The thumb of a robot hand swings on a vertical spindle and bends on a bracket at its top. That bracket is yours. Origin: the spindle's axis at the top of its bush; z up, x outward along the thumb.

The spindle is 4.98 mm across and rises to z 8.5. The bending pin, 1.98 mm, lies along y through the axis at z 5.5 and also passes through the spindle. The thumb's cheeks there are 15.8 mm apart. A second pin, also 1.98 mm and parallel to it at (x 14.3, z -2.2), holds two bars, each 1 mm thick, that run just inside the cheeks.

Below z -0.5 a fixed body reaches 5.2 mm from the axis; at the start of the swing its flank slants out from there to a corner at (x 9.7, y -8.1). From the body, behind the axis, a rectangular lug rises to z 3.5, with two faces 3.7 mm from the axis at right angles; it must stop the swing after 90°.

Swing torque peaks at 1 N m, and the two bars push with up to 190 N together. 1,000 a year.

All loads meet at two parallel pins and a spindle, so the bracket is one outline milled from 6061-T6, with its holes reamed square to each other, and anodised.

It is 13.2 mm wide, which leaves the bars 0.15 mm on each side between bracket and cheeks. Round the bending pin a boss widens it to 15.5 mm, so the cheeks are guided right at the joint.

The spindle is bonded into a 5 mm bore that runs right through, 9.1 mm long. The bending pin crosses it and locks it as well: 1 N m over 5 mm is 200 N on each side of a 2 mm pin, about 64 MPa.

The underside is flat over the bush, then drops outside the fixed body to the bars' eye. The tail is a flat 3.6 mm from the axis. It meets one face of the lug at each end of the swing, so the stop needs no added piece.

CAD program (OpenSCAD, mm):

```openscad
// Thumb bracket. Its z is counted from 39.5 mm below the brief's origin: the top of the bush lies at z 39.5 here.

$fn = 96;
eps = 0.01;

PIN = 2;
RUN = 0.03;
LEAD_IN = 0.3;  // at the mouth of a fit
SIDE_PLAY = 0.15;  // a side, between the boss and the thumb's cheeks
ROOT_Z = 45;
RISE = 51;
THUMB_ROOT = [-6, -2];
THUMB_ANCHOR = [10, 1];
BRACKET_W = 13.2;
BODY_IN = 15.8;
MOUNT_Z = [27, 39];
TAIL_R = 3.6;
SPINDLE_D = 5;
BUSH_FLANGE_T = 0.5;
BRACKET_Z = MOUNT_Z[1] + BUSH_FLANGE_T;

SWING = 90 - RISE;
ARM = THUMB_ANCHOR - THUMB_ROOT;
BRACKET_ANCHOR = [ARM[0] * cos(SWING) + ARM[1] * sin(SWING),
                  ROOT_Z - ARM[0] * sin(SWING) + ARM[1] * cos(SWING)];

function positive(angle) = (angle % 360 + 360) % 360;

// Direction from the centre of circle a to where the belt leaves it for circle b.
function turn(a, b) =
    atan2(b[1] - a[1], b[0] - a[0]) - acos((a[2] - b[2]) / norm([b[0] - a[0], b[1] - a[1]]));

// The face inside a belt that runs anticlockwise round circles [u, v, r]: r > 0 bulges, r < 0 is a hollow.
module outline(circles) {
    n = len(circles);
    polygon([
        for (i = [0 : n - 1])
            let (c = circles[i],
                 start = turn(circles[(i + n - 1) % n], c),
                 end = turn(c, circles[(i + 1) % n]),
                 sweep = c[2] > 0 ? positive(end - start) : -positive(start - end),
                 steps = ceil(abs(sweep) * $fn / 360))
            for (k = [0 : steps])
                let (t = start + sweep * k / steps)
                [c[0] + c[2] * cos(t), c[1] + c[2] * sin(t)]
    ]);
}

// Extrudes a sketch in (x, z), centred on y = 0.
module along_y(width) {
    rotate([90, 0, 0])
        linear_extrude(width, center = true)
            children();
}

// A through bore up z, with a 45 degree lead-in at its mouth.
module bore(d, depth, mouth) {
    translate([0, 0, -eps])
        cylinder(d = d, h = depth + 2 * eps);
    translate([0, 0, -0.3])
        cylinder(r1 = mouth / 2 + 0.3, r2 = d / 2, h = (mouth - d) / 2 + 0.3);
}

module bracket_holes() {
    translate([0, BODY_IN / 2 - SIDE_PLAY, ROOT_Z])
        rotate([90, 0, 0])
            bore(PIN + RUN, BODY_IN, PIN + 2 * LEAD_IN);
    translate([BRACKET_ANCHOR[0], -BRACKET_W / 2, BRACKET_ANCHOR[1]])
        rotate([-90, 0, 0])
            bore(PIN + RUN, BRACKET_W, PIN + 2 * LEAD_IN);
    translate([0, 0, BRACKET_Z])
        bore(SPINDLE_D, 9.4, SPINDLE_D + 0.5);
}

module bracket() {
    difference() {
        union() {
            along_y(BRACKET_W)
                outline([
                    [1 - TAIL_R, BRACKET_Z + 1, 1],
                    [8.5, BRACKET_Z - 2, -2],
                    [BRACKET_ANCHOR[0], BRACKET_ANCHOR[1], 2.6],
                    [0, ROOT_Z, TAIL_R]
                ]);
            along_y(BODY_IN - 2 * SIDE_PLAY)
                translate([0, ROOT_Z])
                    circle(d = 5.6);
        }
        bracket_holes();
    }
}

bracket();
```
